This plate carries the baking tray in a cake cutter. It lifts out for washing at 50 °C and goes back warm into a 20 °C machine.

Datum is its centre, with y running back. It rests on four posts with 50 mm shoulders at x ±322, y ±266. The front right post goes on upward, 35 thick and 25 high, and its top must stay bare as a height reference. The others end in pins, 16 thick and 10 high. Four 38 mm pads at x ±150, y ±120 also bear it. A 30 mm sensor at x 0, y -205 rises 15 above the shoulders.

The tray is 600 x 540, centred on y 30, and is lifted by hand. Six cones, each held by an M6 screw from below, locate it: at x ±171, y -255.5 and 315.5, and at x ±315.5, y -136. They must also adjust to a 560 x 520 tray.

The load is 15 kg, plus 300 N of cutting. Keep within 374 to the left. Forty a year.

HDPE suits food and washing and is light to lift, but it grows. I locate the plate at the front right post only, in a 35.6 mm hole that the post passes through. The front left pin has a slot along x, and the rear pins have 24 mm holes. Over the 835 mm diagonal, 30 K adds about 3.8 mm, and there is room for 4.

The plate is 734 x 660 x 20 mm, routed with its pin holes first. As a 300 mm strip between pads, it gives about 1 mm at 300 N.

Notches in all four sides let hands get under the tray, and the front one also clears the sensor. Their price is that the tray's thin base bridges up to 236 x 120 mm there, so cutting depth over them must be tried.

Each cone stands on a 7 mm slot with 30 mm of travel. The side cones move inward and the rear ones forward, which covers the smaller tray.

The part in FreeCAD (millimetres):

```python
"""Holder. Four notches let a hand lift the tray. The datum post and one slot locate it, and leave it free to grow when warm."""

import math
import FreeCAD as App
import Part
from FreeCAD import Vector

UP = Vector(0, 0, 1)
DOWN = Vector(0, 0, -1)
SIDES = (-1, 1)
HOLDER_Y = 480
HOLDER_SIZE = (734, 660)
HOLDER_T = 20
END_NOTCH = (236, 150)
SIDE_NOTCH = (110, 150)
SUPPORT_XS = (-322, 322)
SUPPORT_YS = (-266, 266)
PIN_D = 16
PIN_H = 10
TRAY_Y = 510
TRAY_SIZE = (600, 540)
STOP_X = 171
STOP_D = 30
STOP_TRAVEL = 30
TRAY_PLAY = 1
STOP_YS = [TRAY_Y - HOLDER_Y + side * (TRAY_SIZE[1] + TRAY_PLAY + STOP_D) / 2 for side in SIDES]
SIDE_STOPS = [(side * (TRAY_SIZE[0] + TRAY_PLAY + STOP_D) / 2, -136) for side in SIDES]
DATUM_D = 35
HOLDER_GROWTH = 8


def block(size, x=0, y=0):
    return Part.makeBox(size[0], size[1], HOLDER_T, Vector(x - size[0] / 2, y - size[1] / 2, 0))


def drill(points, way, d, depth):
    """Holes into the face that looks along way."""
    return [Part.makeCylinder(d / 2, depth, Vector(*p), way * -1) for p in points]


def slot(points, z0, z1, travel, width, rotation=0):
    h, r = travel / 2, width / 2
    outline = Part.Wire([
        Part.LineSegment(Vector(-h, -r, 0), Vector(h, -r, 0)).toShape(),
        Part.Arc(Vector(h, -r, 0), Vector(h + r, 0, 0), Vector(h, r, 0)).toShape(),
        Part.LineSegment(Vector(h, r, 0), Vector(-h, r, 0)).toShape(),
        Part.Arc(Vector(-h, r, 0), Vector(-h - r, 0, 0), Vector(-h, -r, 0)).toShape(),
    ])
    cutter = Part.Face(outline).extrude(UP * (z1 - z0))
    cutter.rotate(Vector(0, 0, 0), UP, rotation)
    return [cutter.translated(Vector(p[0], p[1], z0)) for p in points]


wide, deep = HOLDER_SIZE
notches = [block(END_NOTCH, 0, side * (deep - END_NOTCH[1]) / 2) for side in SIDES]
notches += [block(SIDE_NOTCH, side * (wide - SIDE_NOTCH[0]) / 2, 0) for side in SIDES]
holder = block(HOLDER_SIZE).cut(notches)
holder = holder.makeFillet(10, [e for e in holder.Edges if e.BoundBox.ZLength > HOLDER_T / 2])

cutters = slot([(side * STOP_X, y - STOP_TRAVEL / 2) for side in SIDES for y in STOP_YS], 0, HOLDER_T, STOP_TRAVEL, 7, rotation=90)
cutters += slot([(x - math.copysign(STOP_TRAVEL / 2, x), y) for x, y in SIDE_STOPS], 0, HOLDER_T, STOP_TRAVEL, 7)
cutters += drill([(SUPPORT_XS[1], SUPPORT_YS[0], 0)], DOWN, DATUM_D + 0.6, HOLDER_T)
cutters += slot([(SUPPORT_XS[0], SUPPORT_YS[0])], 0, PIN_H + 1, HOLDER_GROWTH, PIN_D + 0.6)
cutters += drill([(x, SUPPORT_YS[1], 0) for x in SUPPORT_XS], DOWN, PIN_D + HOLDER_GROWTH, PIN_H + 1)

result = holder.cut(cutters)
Part.show(result)
```
